Please design the pressure housing of a small double-acting air cylinder, 50,000 a year. All depths run from its front face, on the rod axis.

- **Piston:** 19.9 mm across, with a seal for a 20 mm bore. Its rear stop lands at 47 mm. The seal works between 19.9 and 42.9 mm.
- **Gland:** a 22.3 mm flange from 3.1 to 7.1 mm, then a 16.5 mm nose to 11.5 mm. Its O-ring is 22.96 mm across and needs a 22.4 mm seat. A DIN 472 ring for a 23 mm bore holds it against 591 N and end blows of about 2.5 kN.
- **Mounting:** two M5 cap screws, 36 mm apart on a level line through the axis, from either end, heads sunk.
- **Air:** two M5 fittings on one side, studs 4 mm, hexagons 10 mm over corners, clear of a plate on the rear face.
- **Switches:** round, 4 mm, sliding lengthwise, two above and two below.

Proof pressure is 1.5 MPa. Room: 57 long, 52 wide, 42 high. Mass at most 110 g.

Four lengthwise switch grooves and 50,000 pieces a year point to an extrusion. I use aluminium 6063-T6, hard anodised for the sliding seal.

The section is a 36 mm square on its corner, with a screw in each side corner. Top and bottom are cut, and a grooved rail brings the height to 36.5 mm. The mass is about 98 g.

The bore is blind, with a 4.5 mm floor, so the rear has no joint to leak. Length is 51.5 mm. The bore steps from a 23 mm mouth to the 22.4 mm seat, then to 20 mm, with 30° lead-ins for the seals. The 2.5 kN blow puts 66 MPa on the ring groove.

The ports are at 10 and 46 mm. Each ends in a 1.5 mm drilling into a 20.6 mm relief, beyond the seal's path. The rear relief also gives the hone its run-out.

Counterbores 9 mm wide and 7 mm deep sink the screw heads at both ends. They leave 1.45 mm beside the ring groove and about 0.8 mm outside.

The model, in CadQuery:

```python
"""Body."""

from math import radians, tan
import cadquery as cq

BORE = 20
LENGTH = 51.5
LEAD = tan(radians(30))  # slope of the lead-ins for seals
BREAK = 0.2
FLATS, CORNER_R, EDGE_R = 36, 5, 0.3
SOLE, DECK, RAIL_TOP, RAIL_W = 18, 12.8, 18.5, 11.8
PROFILE_TURN = 45  # brings the flats square to the body's own x and y
SWITCH_D, SWITCH_MOUTH, SWITCH_SINK = 4.2, 3.2, 2.1  # grooves for round 4 mm position switches
TOP_PITCH = 5.3
BOTTOM_PITCH = 10.6
MOUNT_PITCH, CBORE_D = 36, 9
MOUNT_D, CBORE_DEPTH = 5.5, 7
THREAD_D, THREAD_PITCH, TAP_DRILL, CSINK_D = 5, 0.8, 4.2, 5.3
PORTS_Z = (10, LENGTH - 5.5)  # fittings to 11 over their corners clear a plate on the rear face
PORT_THREAD, ORIFICE_D = 4.5, 1.5  # full thread for studs to 4 long
PORT_TAP = PORT_THREAD + 1.5 * THREAD_PITCH  # to the tip of a bottoming tap
CHIP_ROOM = 1.5 * THREAD_PITCH
MOUTH_D, MOUTH_LEAD = 23, 0.6
GROOVE_D, GROOVE_W, GROOVE_Z = 24.1, 1.3, 1.7
SEAT_Z = GROOVE_Z + GROOVE_W
SEAT_D, SEAT_DEPTH, SEAT_LEAD = 22.4, 7.1, 0.5
FLOOR_Z = LENGTH - 4.5
RELIEF_D, RELIEF_LEAD, BORE_LEAD = 20.6, 0.3, 0.5
BORE_Z, REAR_RELIEF = PORTS_Z[0] + 1.2, 2.5


def tapped_hole(tap):
    """Half section of a countersunk blind M5 hole that runs along the sketch's +y; its floor is flat."""
    return [(0, 0), (CSINK_D / 2, 0), (THREAD_D / 2, (CSINK_D - THREAD_D) / 2), (THREAD_D / 2, tap),
            (TAP_DRILL / 2, tap), (TAP_DRILL / 2, tap + CHIP_ROOM), (0, tap + CHIP_ROOM)]


def make_profile():
    profile = (
        cq.Workplane("XY")
        .rect(FLATS, FLATS)
        .extrude(LENGTH)
        .edges("|Z")
        .fillet(CORNER_R)
        .rotate((0, 0, 0), (0, 0, 1), PROFILE_TURN)
        .intersect(cq.Workplane("XY").center(0, (DECK - SOLE) / 2).rect(2 * FLATS, DECK + SOLE).extrude(LENGTH))
        .union(cq.Workplane("XY").center(0, RAIL_TOP / 2).rect(RAIL_W, RAIL_TOP).extrude(LENGTH))
    )
    for height, pitch in ((RAIL_TOP - SWITCH_SINK, TOP_PITCH), (SWITCH_SINK - SOLE, BOTTOM_PITCH)):
        mouth = height + (SWITCH_D / 2 if height > 0 else -SWITCH_D / 2)
        profile = profile.cut(
            cq.Workplane("XY").center(0, height).rarray(pitch, 1, 2, 1).circle(SWITCH_D / 2).extrude(LENGTH)
        ).cut(
            cq.Workplane("XY").center(0, mouth).rarray(pitch, 1, 2, 1).rect(SWITCH_MOUTH, SWITCH_D).extrude(LENGTH)
        )
    return (
        profile.edges("|Z")
        .filter(lambda e: min(abs(e.Center().y - h) for h in (-SOLE, DECK, RAIL_TOP)) < 1e-3)
        .fillet(EDGE_R)
        .rotate((0, 0, 0), (0, 0, 1), PROFILE_TURN)
    )


steps = [(MOUTH_D, 0, SEAT_Z, MOUTH_LEAD), (SEAT_D, SEAT_Z, SEAT_DEPTH, SEAT_LEAD),
         (RELIEF_D, SEAT_DEPTH, BORE_Z, RELIEF_LEAD), (BORE, BORE_Z, FLOOR_Z, BORE_LEAD)]
section = [(0, 0)]
for d, start, end, lead in steps:
    section += [(d / 2 + lead * LEAD, start), (d / 2, start + lead), (d / 2, end)]
section.append((0, FLOOR_Z))

body = make_profile().cut(cq.Workplane("XZ").polyline(section).close().revolve(360, (0, 0, 0), (0, 1, 0)))
for d, start, width in ((GROOVE_D, GROOVE_Z, GROOVE_W), (RELIEF_D, FLOOR_Z - REAR_RELIEF, REAR_RELIEF)):
    body = body.cut(cq.Workplane("XY", origin=(0, 0, start)).circle(d / 2).extrude(width))

for d, start, depth in ((MOUNT_D, 0, LENGTH), (CBORE_D, 0, CBORE_DEPTH), (CBORE_D, LENGTH - CBORE_DEPTH, CBORE_DEPTH)):
    body = body.cut(
        cq.Workplane("XY", origin=(0, 0, start))
        .polarArray(MOUNT_PITCH / 2, PROFILE_TURN, 360, 2)
        .circle(d / 2)
        .extrude(depth)
    )
body = (
    body.faces("<Z or >Z")
    .edges("%CIRCLE")
    .filter(lambda e: abs(2 * e.radius() - CBORE_D) < 1e-3)
    .chamfer(BREAK)
)

for z in PORTS_Z:
    body = body.cut(
        cq.Workplane("XY", origin=(0, -FLATS / 2, z))
        .polyline(tapped_hole(PORT_TAP))
        .close()
        .revolve(360, (0, 0, 0), (0, 1, 0))
    ).cut(cq.Workplane("XZ", origin=(0, 0, z)).circle(ORIFICE_D / 2).extrude(FLATS / 2))

result = body
```
